This end piece fixes a servo motor to its machine and holds the drive-end bearing. Datum: mounting face, z = 0, positive toward the machine; angles from +x, y up.
- Machine: pilot 110 h7, 6 high; flange 130 square; four M8 screws on a 145 circle, on the diagonals, heads behind.
- Seal: 28 x 44 x 6, from z = -0.5.
- Bearing: 62 x 16, rear face at z = -20, clamped by a plate with three M4 screws on a 77 circle, one at 90°.
- Housing, from z = -18.5: bore 121, 7 deep, which the stator's shrink fit opens by 0.03 or more; four M6 threads on a 137 circle from 56°; 3 mm dowel at (-16, -62); 1.5 mm O-ring. Its outline is two crossed bands, 130 x 88.5.
- Circlip on the shaft, z = -4 to -2.5: reaches radius 19.8 and goes in from the front, before the seal.
- Coil ends reach z = -24 inside radius 55.
- Bearing load 670 N across, 225 N along; torque 28.65 N m.
- IP65, 100 °C, 20,000 a year.

One piece has to keep pilot, seal and bearing on one axis and still be light. I die-cast it in A380 and turn only the fits and joint faces. The bearing seat is K7 and 15.85 mm deep, so the 16 mm ring stands 0.15 mm proud and the plate clamps it, not the shield.

Between the bearing hub and the spigot the casting is hollow, with six 3.5 mm ribs carrying the side load outward. The pilot's face steps down by 3 mm, which leaves a 4 mm wall there. Pockets core out the corners from the joint side.

The M6 heads sink into 7 mm counterbores, clear of the machine plate. The M4 threads are blind, so none leads past the seal. The O-ring groove is 1.2 mm deep, which squeezes the cord by a fifth. Ahead of it, a plain land 3.2 mm long centres the spigot before the ring enters.

The part in build123d (millimetres):

```python
"""Front shield."""

from math import cos, hypot, radians, sin, tan
from build123d import *

FRAME, FRAME_CORNER, FLANGE_T = 130, 15, 11.5
PILOT_D, PILOT_H = 110, 6
BOLT_CIRCLE, BOLT_D = 145, 9
PILOT_PLAY = 0.02
STOCK, SKIM = 0.5, 0.3  # machining stock, and the least of it on a drafted face
DRAFT, BORE_DRAFT, CORE_DRAFT = 1, 1.5, 2
EDGE, LEAD_IN, RAMP = 0.3, 0.5, 0.8  # chamfers
CLEARANCE = {2.5: 2.9, 3: 3.4, 4: 4.5, 6: 6.6}  # ISO 273 medium
PITCH = {2.5: 0.45, 3: 0.5, 4: 0.7, 5: 0.8, 6: 1}
HOUSING_AT = -18.5
BAND_W, BAND_EDGE, NOTCH_R = 88.5, 4, 7  # the notches pass the head of an M8 cap screw
GROOVE_PITCH, GROOVE_FIRST = 5.6, 23.3
GROOVE_W = 3.8  # the grooves are the housing's; this part has none
GROOVE_DEPTH, GROOVE_R = 3.5, 0.4
DOWEL_PLAY = 0.1
SPIGOT_D, SPIGOT_L, SPIGOT_BORE, SPIGOT_PLAY = 121, 6.5, 116, 0.04  # a plain land of 3.2 enters ahead of the O-ring and the dowel
SEAT_GROWTH = 0.03  # the shrink fit opens the housing's seats by this or more, so the shields' spigots are turned larger by as much
TIE_CIRCLE, TIE_ANGLE, TIE_SEAT_D, TIE_SEAT_DEPTH = 137, 56, 12, 7
DOWEL_D = 3
DOWEL_DEPTH = 5
DOWEL_X = 16
DOWEL_Y = 62
POCKET_CIRCLE, POCKET_FROM, POCKET_LONG, POCKET_SHORT, POCKET_WALL, POCKET_R = 122.2, 19, 30, 12, 1.7, 1
EAR_POCKET_R, EAR_POCKET_W, EAR_POCKET_ARC, EAR_POCKET_DEPTH = 9, 3, 130, 6  # behind the flange, round each bolt's seat
GLAND_W = 2
GLAND_DEPTH = 1.2
FACE_STEPS, FACE_STEP_H, FACE_STEP_W = (28, 33.5, 43, 50.5), 1.5, 1.2
PILOT_EDGE = 1
SEAL_D = 44
SEAL_AT = -0.5
SEAL_STOP_D = 41
SEAL_LEAD_IN = 0.7
FRONT_BEARING, FRONT_BEARING_AT = (30, 62, 16), -20  # 6206
FRONT_SEAT_D, FRONT_HUB_AT = FRONT_BEARING[1] - 0.006, FRONT_BEARING_AT + 0.15  # K7; the ring stands proud, so the retainer clamps it
FRONT_HUB_D, FRONT_RELIEF_D, FRONT_RELIEF_AT, FRONT_FLOOR_AT = 69, 55, -2.5, -1
WALL, RIB_T, RIBS, BOSS_D, CAST_R, STEP_R = 4, 3.5, 6, 9, 1.5, 0.6
RETAINER_CIRCLE, RETAINER_ANGLE, FACE_HOLE_D = 77, 90, 4
FACE_HOLE_DEPTH, RETAINER_TAP = 6, 9  # blind from both sides, so that no hole passes the oil seal by
RETAINER_LEAD = 8
FACE_HOLE_AT = PILOT_H - 2 * FACE_STEP_H
REAR_GLAND = RAMP + GLAND_W / 2
FRONT_GLAND_AT = HOUSING_AT - REAR_GLAND
CLIP_AT = FRONT_BEARING_AT + FRONT_BEARING[2]


def polar(r, angle):
    return r * cos(radians(angle)), r * sin(radians(angle))


def circle_of(r, count, start=0):
    return [polar(r, start + 360 * k / count) for k in range(count)]


def turned_by(point, angle):
    c, s = polar(1, angle)
    return (point[0] * c - point[1] * s, point[0] * s + point[1] * c, *point[2:])


def lean(depth, angle=DRAFT):
    return depth * tan(radians(angle))


BOLTS = circle_of(BOLT_CIRCLE / 2, 4, 45)
TIES = circle_of(TIE_CIRCLE / 2, 4, TIE_ANGLE)
FRONT_DOWEL = (-DOWEL_X, -DOWEL_Y)
RETAINER_SCREWS = circle_of(RETAINER_CIRCLE / 2, 3, RETAINER_ANGLE)


def outline(points, plane=Plane.XY):
    """A closed sketch through corners (x, y), or (x, y, radius) where a corner is rounded."""
    clockwise = sum(a[0] * b[1] - a[1] * b[0] for a, b in zip(points, [*points[1:], points[0]])) < 0
    with BuildSketch() as sketch:
        with BuildLine():
            Polyline(*[p[:2] for p in (points[::-1] if clockwise else points)], close=True)
        make_face()
        for radius in sorted({p[2] for p in points if len(p) > 2}):
            spots = [p for p in points if p[2:] == (radius,)]
            fillet([v for v in sketch.vertices() if any(hypot(v.X - p[0], v.Y - p[1]) < 1e-4 for p in spots)], radius)
    return plane * sketch.face()


def section(points):
    """The half section of a round feature, through corners (radius, z)."""
    return outline(points, Plane.XZ)


def bore_section(points):
    """The half section of all that lies between a contour and the axis."""
    return section([(0, points[0][1]), *points, (0, points[-1][1])])


def rim_section(points, reach=FRAME):
    """The half section of all that lies outside a contour and beyond its first point."""
    beyond = points[0][1] + (PILOT_H if points[0][1] > points[-1][1] else -PILOT_H)
    return section([(points[0][0], beyond), *points, (reach, points[-1][1]), (reach, beyond)])


def gland_section(d, z):
    """An O-ring's groove, whose outer diameter is d."""
    return section([(d / 2 - GLAND_DEPTH, z - GLAND_W / 2), (d / 2, z - GLAND_W / 2), (d / 2, z + GLAND_W / 2), (d / 2 - GLAND_DEPTH, z + GLAND_W / 2)])


def arc_about_x(r, angle):
    return Edge.make_three_point_arc(*[polar(r, k * angle / 2) for k in (-1, 0, 1)])


def tapped(size, depth):
    """A blind tapped hole down from z = 0: the thread, then the tap drill's run-out and point."""
    core, drilled = (size - PITCH[size]) / 2, depth + 2 * PITCH[size]
    with BuildPart() as hole:
        revolve(section([(0, 0), (size / 2, 0), (size / 2, -depth), (core, -depth), (core, -drilled), (0, -drilled - lean(core, 20))]), Axis.Z)
    return hole.part


def facing_down(z):
    return Location((0, 0, z), (180, 0, 0))


def rearward(z):
    """A sketch plane that looks to the rear, with y still up."""
    return Plane((0, 0, z), x_dir=(-1, 0, 0), z_dir=(0, 0, -1))


def cross_corners(grooved=False):
    """The body's outline: two crossed bands, notched at the corners for the mounting bolts. Only the housing is grooved, with one groove less a side on its top face."""
    half, band, points = FRAME / 2, BAND_W / 2, []
    for quarter in range(4):
        side = [(half, -band, BAND_EDGE)]
        rows = [GROOVE_FIRST + k * GROOVE_PITCH for k in range(quarter == 1, 3)] if grooved else []
        for y in sorted([*rows, *[-row for row in rows]]):
            a, b, floor = y - GROOVE_W / 2, y + GROOVE_W / 2, half - GROOVE_DEPTH
            side += [(half, a, GROOVE_R), (floor, a, GROOVE_R), (floor, b, GROOVE_R), (half, b, GROOVE_R)]
        points += [turned_by(p, 90 * quarter) for p in [*side, (half, band, BAND_EDGE), (band, band, NOTCH_R)]]
    return points


def spigot_contour(d, root, tip):
    """A spigot from its tip, over the lead-in, to its root."""
    r, way = (d - SPIGOT_PLAY) / 2, 1 if root > tip else -1
    return [(r - LEAD_IN, tip), (r, tip + way * LEAD_IN), (r, root)]


def mouth(d, z, way, lead_in=LEAD_IN):
    """The lead-in of a bore that starts at z and runs toward +z (way 1) or -z (way -1)."""
    return [(d / 2 + lead_in, z), (d / 2, z + way * lead_in)]


PILOT_CONTOUR = [((PILOT_D - PILOT_PLAY) / 2, PILOT_H), ((PILOT_D - PILOT_PLAY) / 2, 0)]
SEAL_CONTOUR = [*mouth(SEAL_D, PILOT_H, -1, SEAL_LEAD_IN), (SEAL_D / 2, SEAL_AT), (SEAL_STOP_D / 2, SEAL_AT), (SEAL_STOP_D / 2, FRONT_RELIEF_AT - STOCK)]
FRONT_SPIGOT_CONTOUR = spigot_contour(SPIGOT_D + SEAT_GROWTH, HOUSING_AT, HOUSING_AT - SPIGOT_L)
FRONT_SEAT_CONTOUR = [
    (RETAINER_CIRCLE / 2 + BOSS_D, FRONT_HUB_AT), *mouth(FRONT_SEAT_D, FRONT_HUB_AT, 1), (FRONT_SEAT_D / 2, CLIP_AT), (FRONT_RELIEF_D / 2, CLIP_AT)]


def face_contour():
    """The pilot's face from the seal outward: two steps down and two up."""
    points, z = [], PILOT_H
    for r, way in zip(FACE_STEPS, (-1, -1, 1, 1)):
        points += [(r - FACE_STEP_W / 2, z, 1), (r + FACE_STEP_W / 2, z + way * FACE_STEP_H, 1)]
        z += way * FACE_STEP_H
    return points


def core_pin(d, length):
    """A tapered pin from z = 0 downward, which leaves stock for a drill of d."""
    with BuildPart() as pin:
        Cone((d - STOCK) / 2 - lean(length, CORE_DRAFT), (d - STOCK) / 2, length, align=(Align.CENTER, Align.CENTER, Align.MAX))
    return pin.part


def dowel_hole():
    """A shield's hole for its dowel, from z = 0 downward, with a lead-in."""
    with BuildPart() as hole:
        revolve(bore_section([*mouth(DOWEL_D + DOWEL_PLAY, 0, -1, EDGE), ((DOWEL_D + DOWEL_PLAY) / 2, -DOWEL_DEPTH)]), Axis.Z)
    return hole.part


def corner_pockets(z, depth):
    """The two pockets that core a shield's corner out from its joint face, on either side of the screw"""
    reach, band, notch = FRAME / 2 - WALL, BAND_W / 2 - POCKET_WALL, NOTCH_R + POCKET_WALL
    with BuildPart() as pockets:
        with BuildSketch(Plane.XY.offset(z)) as plan:
            with Locations((POCKET_FROM, POCKET_FROM)):
                Rectangle(reach - POCKET_FROM, POCKET_LONG, align=Align.MIN)
                Rectangle(POCKET_SHORT, reach - POCKET_FROM, align=Align.MIN)
            with Locations((band, band)):
                RectangleRounded(FRAME, FRAME, notch, align=Align.MIN, mode=Mode.SUBTRACT)
            Circle(POCKET_CIRCLE / 2, mode=Mode.SUBTRACT)
            fillet(plan.vertices().filter_by(lambda v: abs(v.X - band - notch) > 0.01), POCKET_R)
        extrude(amount=depth, taper=DRAFT)
        fillet(pockets.edges().group_by(Axis.Z)[-1 if depth > 0 else 0], STEP_R)
    return pockets.part


def cored(d, wide_at, narrow_at, *radius):
    """A bore as it is cast: tapered, with stock for the boring bar, and rounded at its narrow end if a radius is given."""
    return [(d / 2 - SKIM, wide_at), (d / 2 - SKIM - lean(abs(wide_at - narrow_at), BORE_DRAFT), narrow_at, *radius)]


def front_shield_casting():
    pilot, hub, ring = PILOT_D / 2, FRONT_HUB_D / 2, SPIGOT_BORE / 2
    back, hub_end, ring_end = HOUSING_AT - STOCK, FRONT_BEARING_AT - STOCK, HOUSING_AT - SPIGOT_L
    pilot_side = [(pilot - PILOT_EDGE, PILOT_H), (pilot + SKIM, PILOT_H - PILOT_EDGE - SKIM), (pilot + STOCK, STOCK, STEP_R), (ring, STOCK)]
    room = [
        (hub, ring_end - 1), (hub, hub_end), (hub + lean(-hub_end, CORE_DRAFT), FRONT_FLOOR_AT, CAST_R), (pilot - WALL / 2, FRONT_FLOOR_AT, CAST_R),
        (pilot, -WALL, STEP_R), (ring - lean(-WALL - ring_end, BORE_DRAFT), -WALL, STEP_R), (ring, ring_end), (ring, ring_end - 1)]
    bore = [
        *cored(SEAL_D, PILOT_H, SEAL_AT + STOCK, STEP_R), *cored(SEAL_STOP_D, SEAL_AT + STOCK, FRONT_RELIEF_AT),
        (FRONT_RELIEF_D / 2 - SKIM, FRONT_RELIEF_AT, STEP_R), (FRONT_RELIEF_D / 2, CLIP_AT - STOCK),
        *reversed(cored(FRONT_BEARING[1], hub_end, CLIP_AT - STOCK, STEP_R))]
    with BuildPart() as casting:
        # Flange, neck, pilot, spigot and hub
        with BuildSketch(rearward(STOCK)):
            RectangleRounded(FRAME, FRAME, FRAME_CORNER)
        extrude(amount=FLANGE_T + STOCK, taper=DRAFT)
        extrude(outline(cross_corners(), rearward(STOCK)), amount=STOCK - back, taper=DRAFT)
        revolve(section([(0, PILOT_H), *face_contour(), *pilot_side, (ring, 0), (0, 0)]), Axis.Z)
        revolve(section([(ring - 1, back), (SPIGOT_D / 2 + STOCK, back), (SPIGOT_D / 2 + SKIM, ring_end), (ring - 1, ring_end)]), Axis.Z)
        revolve(bore_section([(hub + 1, back), (hub + 1, hub_end)]), Axis.Z)
        # The hollow between hub and spigot, with its ribs and the bosses for the bearing plate's screws
        revolve(section(room), Axis.Z, mode=Mode.SUBTRACT)
        with BuildSketch(rearward(0)):
            with PolarLocations((hub + ring) / 2, RIBS, RETAINER_ANGLE):
                Rectangle(ring - hub + 2, RIB_T)
        extrude(amount=-HOUSING_AT - WALL, taper=CORE_DRAFT)
        fillet(casting.edges(Select.NEW), STEP_R)
        with BuildSketch(rearward(0)):
            with PolarLocations((RETAINER_CIRCLE - WALL) / 2, len(RETAINER_SCREWS), RETAINER_ANGLE):
                SlotCenterToCenter(WALL, BOSS_D)
        extrude(amount=-hub_end, taper=DRAFT)
        fillet(casting.edges(Select.NEW), STEP_R)
        # Cored bores, pockets and holes
        revolve(bore_section(bore), Axis.Z, mode=Mode.SUBTRACT)
        with PolarLocations(0, 4):
            add(corner_pockets(back, -back - WALL), mode=Mode.SUBTRACT)
        with BuildSketch(Plane.XY.offset(-FLANGE_T)):
            with PolarLocations(BOLT_CIRCLE / 2, 4, 45):
                SlotArc(arc_about_x(EAR_POCKET_R, EAR_POCKET_ARC), EAR_POCKET_W)
        extrude(amount=EAR_POCKET_DEPTH, taper=CORE_DRAFT, mode=Mode.SUBTRACT)
        fillet(casting.edges(Select.LAST).group_by(Axis.Z)[-1], STEP_R)
        with Locations(*[Pos(*p) * facing_down(-FLANGE_T) for p in BOLTS]):
            add(core_pin(BOLT_D, FLANGE_T + STOCK), mode=Mode.SUBTRACT)
        with Locations(*[(*p, STOCK) for p in TIES]):
            add(core_pin(TIE_SEAT_D, TIE_SEAT_DEPTH), mode=Mode.SUBTRACT)
        with Locations(*[Pos(*p) * facing_down(back) for p in TIES]):
            add(core_pin(CLEARANCE[6], STOCK - TIE_SEAT_DEPTH - back), mode=Mode.SUBTRACT)
        with Locations(*[Pos(*p) * facing_down(hub_end) for p in RETAINER_SCREWS]):
            add(core_pin(4 - PITCH[4] + SKIM, RETAINER_LEAD), mode=Mode.SUBTRACT)
    return casting.part


with BuildPart() as shield:
    add(front_shield_casting())
    revolve(rim_section(PILOT_CONTOUR), Axis.Z, mode=Mode.SUBTRACT)
    chamfer(shield.faces().filter_by(Axis.Z).filter_by_position(Axis.Z, -0.01, 0.01)[0].outer_wire().edges(), EDGE)
    revolve(bore_section(SEAL_CONTOUR), Axis.Z, mode=Mode.SUBTRACT)
    revolve(rim_section(FRONT_SPIGOT_CONTOUR), Axis.Z, mode=Mode.SUBTRACT)
    revolve(gland_section(SPIGOT_D, FRONT_GLAND_AT), Axis.Z, mode=Mode.SUBTRACT)
    revolve(bore_section([(FRONT_SEAT_CONTOUR[0][0], FRONT_BEARING_AT - 2 * STOCK), *FRONT_SEAT_CONTOUR]), Axis.Z, mode=Mode.SUBTRACT)
    with Locations(*BOLTS):
        Hole(BOLT_D / 2)
    with Locations(*TIES):
        CounterBoreHole(CLEARANCE[6] / 2, TIE_SEAT_D / 2, TIE_SEAT_DEPTH)
    with Locations(*[(*p, FACE_HOLE_AT) for p in RETAINER_SCREWS]):
        Hole(FACE_HOLE_D / 2, FACE_HOLE_DEPTH)
    with Locations(*[Pos(*p) * facing_down(FRONT_HUB_AT) for p in RETAINER_SCREWS]):
        add(tapped(4, RETAINER_TAP), mode=Mode.SUBTRACT)
    with Locations(Pos(*FRONT_DOWEL) * facing_down(HOUSING_AT)):
        add(dowel_hole(), mode=Mode.SUBTRACT)

result = shield.part
```
